We need a spindle for the free end of a toothed-belt drive; it also turns the encoder that measures the cart. Heights are from the upper bearing's top face.

- Two 608 bearings, bore 8 mm, lie at 0 to -7 and -15 to -22 mm. Their inner rings' rims are 12.5 mm across.
- The pulley, bore 8 mm, sits from 4.4 to 26.4 mm, with the belt's middle at 20 mm. Two M3 set screws at right angles, at 9 mm, must drive it without slip.
- The encoder's disc, bore 6 mm, clamps from -26.5 to -33.2 mm.

The belt pulls sideways with 124 N in use and 500 N when the cart hits its buffer. Speed reaches 2,500 rpm, in a dry room. Twenty a year.

The worst load is the crash. The belt's 500 N acts 23.5 mm above the upper bearing's centre, which makes 11.75 Nm. On an 8 mm shaft that is 11,750 / 50.3 = 234 MPa. Annealed 303 stainless is too close to that, so the bar must be cold-drawn with a higher proof stress. The bearings' bore rules out a thicker shaft.

The spindle is turned from both ends. A collar, 11.5 mm across and 8 mm long, fills the gap between the bearings and touches only their inner rings. The seats are 8.006 mm, a light press. Kept up to the top, that size would be 0.006 mm over the pulley's bore, and the pulley wouldn't slide on. From 1 mm upward the shaft is therefore 7.98 mm, 0.02 mm under the bore. Below the lower bearing the shaft steps down to 6 mm for the encoder's disc.

A flat 0.5 mm deep, centred at 9 mm, gives one of the pulley's set screws a positive hold and keeps its burr off the bore.

The part in CadQuery (millimetres):

```python
"""Return spindle. Its collar lies between two 608 bearings. The upper takes 320 N from the belt and 1280 N in a buffer hit, of a static 1370 N."""

import cadquery as cq

BELT_Z = 20
FACE_W, FLANGE_T = 10.4, 1.2
PULLEY_Z = BELT_Z - FACE_W / 2
RETURN_PULLEY = dict(bore=8, hub_h=9.2)
B608 = (8, 22, 7, 12.5, 13.1)
ENCODER_BORE = 6
HOUSING_LIP = 2
SPINDLE_COLLAR = 8
SPINDLE_FLAT = 0.5
RING_D = 11.5
RETURN_HOUSING_H = 2 * B608[2] + SPINDLE_COLLAR + HOUSING_LIP
SHAFT_TAIL, CENTRE_D, CENTRE_DEPTH = 9.2, 2.3, 2  # a centre hole of 60 degrees in the top end, for the tailstock


def turned(outline):
    """A solid of revolution about z through (diameter, z) corners."""
    return (
        cq.Workplane("XZ")
        .polyline([(d / 2, z) for d, z in outline])
        .close()
        .revolve(360, (0, 0, 0), (0, 1, 0))
    )


def pulley_screw_z(hub_h):
    return -FLANGE_T - hub_h / 2


SPINDLE_TOP, SPINDLE_BOTTOM = PULLEY_Z + FACE_W + FLANGE_T, -RETURN_HOUSING_H - SHAFT_TAIL
SPINDLE_FLAT_Z, FLAT_L = PULLEY_Z + pulley_screw_z(RETURN_PULLEY["hub_h"]), 6.35


def spindle_outline():
    d, upper, lower, step = B608[0] + 0.006, -B608[2], -B608[2] - SPINDLE_COLLAR, 1 - RETURN_HOUSING_H
    slide = RETURN_PULLEY["bore"] - 0.02  # from 1 mm above the upper bearing, so that the pulley slides on
    return [(0, SPINDLE_BOTTOM), (ENCODER_BORE - 1, SPINDLE_BOTTOM), (ENCODER_BORE, SPINDLE_BOTTOM + 0.5), (ENCODER_BORE, step), (d - 1, step),
            (d, step + 0.5), (d, lower), (RING_D, lower), (RING_D, upper),
            (d, upper), (d, 1), (slide, 1), (slide, SPINDLE_TOP - 0.5), (slide - 1, SPINDLE_TOP), (CENTRE_D, SPINDLE_TOP),
            (0, SPINDLE_TOP - CENTRE_DEPTH)]


flat = (
    cq.Workplane("XY", origin=(B608[0] / 2 - SPINDLE_FLAT, 0, SPINDLE_FLAT_Z))
    .box(2, B608[0], FLAT_L, centered=(False, True, True))
)
spindle = turned(spindle_outline()).cut(flat)

result = spindle
```
